Each leg of a 63 kVA three-phase transformer needs an outer winding for a 460 V delta, 45.7 A a coil, on a core giving 3.906 V a turn; the supply may be anywhere from 430 to 475 V, and tappings at the front must bring the no-load output within 2%. It is wound over duct sticks on an oblong 137.6 mm wide and 264.4 mm deep with corners of 11 mm radius, is 240 mm high, and stays 8 mm or more from its neighbours on 188 mm centres. Its start is welded to a lead at the top of the inner face, each tapping takes a welded lug 20 mm wide with 5 mm for the bead at each side and a 4 mm insulating pad behind, loss is 400 W at most at 170 °C, low cost matters, and we wind 1,200 a year.

At 3.906 V a turn, 460 V takes 118 turns. Seven tappings from 124 to 106, three turns apart, cover 484 to 414 V, and half a step is at most 1.5 / 106 = 1.4%.

The wire is glass-covered aluminium, 8.5 x 3.15, because copper of equal resistance weighs about twice as much and costs more per kilogram. It carries 45.7 / 26.8 = 1.7 A/mm². About 100 m of it has 0.17 ohm when hot, so a coil loses 0.17 x 45.7² = 355 W.

Twenty-five turns fit in a layer, so there are five layers. An odd number starts inside at the top, by the lead, and ends outside at the bottom. Turns 101 to 124 form the outer layer, so every tapping can be reached. The build is 20, which leaves 10.4 between coils.

Each tapped turn is lifted 7.15: 4 for its pad and 3.15 for the wire. Its flat is 30 long, for the lug and two beads. Tappings are staggered in three columns 35 apart, which keeps their lugs clear of each other.

The part in CadQuery (millimetres):

```python
"""Primary winding."""

from math import ceil
import cadquery as cq

PRIMARY_TURNS, PRIMARY_WIRE = 124, (8.5, 3.15)  # aluminium wire, bare
WIRE_COVER, LAYER_PAPER, LAYER_BOW = 0.5, 0.25, 0.15  # what its glass adds, the aramid between layers, and each layer's bow on the flats
LAYER_TURNS = 25  # five layers: the primary starts inside at the top and ends outside at the bottom
TAP_COUNT = 7
TAP_TURNS = 3
BUILD = 35
STRIP_W = 150
WINDING_H = 240
LEG_PLAY, MANDREL_R = 2, 3
WEDGE_T = 5
BARRIER_T, WRAP_T, SHIELD_T = 1.5, 1, 0.3
SEPARATOR_T = 0.5
SHIELD_RISE = SHIELD_T + SEPARATOR_T  # the lap makes the coil this much deeper at the rear
SECONDARY_BUILD, PRIMARY_R = 18, 11
PRIMARY_LAYERS = ceil(PRIMARY_TURNS / LAYER_TURNS)
PRIMARY_BUILD = PRIMARY_LAYERS * (PRIMARY_WIRE[1] + WIRE_COVER + LAYER_BOW) + (PRIMARY_LAYERS - 1) * LAYER_PAPER
LAYER_WIDTHS = LAYER_TURNS + 1  # a helix takes one width more than it has turns
TURN_PITCH, WIRE_R = WINDING_H / LAYER_WIDTHS, 1  # WIRE_R: the covered wire's edge
DUCT = 10


def grown(outline, by):
    """An outline (half width, half depth, corner radius) with a layer wound on it."""
    return tuple(round(size + by, 2) for size in outline)


BARRIER_IN = (BUILD + LEG_PLAY, STRIP_W / 2 + WEDGE_T, MANDREL_R)
BARRIER_OUT = grown(BARRIER_IN, BARRIER_T)
SECONDARY_IN = (BARRIER_OUT[0], BARRIER_OUT[1] + DUCT, BARRIER_OUT[2])
SECONDARY_OUT = grown(SECONDARY_IN, SECONDARY_BUILD)
WRAP_IN = grown(SECONDARY_OUT, DUCT)
SHIELD_IN = grown(WRAP_IN, WRAP_T)
SHIELD_OUT = grown(SHIELD_IN, SHIELD_T)
OVER_SHIELD = (SHIELD_OUT[0], SHIELD_OUT[1] + SHIELD_RISE / 2, SHIELD_OUT[2])
WRAP_OUT = grown(OVER_SHIELD, WRAP_T)
PRIMARY_IN = (WRAP_OUT[0], WRAP_OUT[1] + DUCT, PRIMARY_R)
PRIMARY_OUT = grown(PRIMARY_IN, PRIMARY_BUILD)
TAP_PAD_W = 26
TAP_PAD_T = 4
TAP_RISE, TAP_LAND = TAP_PAD_T + PRIMARY_WIRE[1], 30  # the lifted turn's bare flat leaves 5 for the bead at each side of the lug
TAP_PITCH, TAP_COLUMN = TAP_TURNS * TURN_PITCH, 35  # three turns up and one column on from tap to tap


def block(outline, height):
    """The rounded block that fills an outline."""
    x, y, r = outline
    return cq.Workplane("XY").box(2 * x, 2 * y, height).edges("|Z").fillet(r)


TAP_SPOTS = [
    ((-k % 3 - 1) * TAP_COLUMN, -PRIMARY_OUT[1], k * TAP_PITCH + (TURN_PITCH - WINDING_H) / 2)
    for k in range(TAP_COUNT)
]

# The room that the five layers and their papers fill; the outer one's helix is a stack of rings
turn = (
    block(PRIMARY_OUT, TURN_PITCH)
    .faces("<Z or >Z").edges().fillet(WIRE_R)
    .cut(block(PRIMARY_IN, 2 * TURN_PITCH))
)

land, pad = TAP_LAND / 2, TAP_PAD_W / 2
lifted = (
    cq.Workplane("XY")
    .polyline([
        (-land - TAP_RISE, 0), (-land, -TAP_RISE), (land, -TAP_RISE), (land + TAP_RISE, 0),
        (pad + TAP_PAD_T, 0), (pad, -TAP_PAD_T), (-pad, -TAP_PAD_T), (-pad - TAP_PAD_T, 0),
    ])
    .close()
    .extrude(TURN_PITCH / 2 - WIRE_R, both=True)
)

winding = cq.Workplane("XY")
for n in range(LAYER_WIDTHS):
    winding = winding.union(turn.translate((0, 0, (n + 0.5) * TURN_PITCH - WINDING_H / 2)))
for spot in TAP_SPOTS:
    winding = winding.union(lifted.translate(spot))

result = winding
```
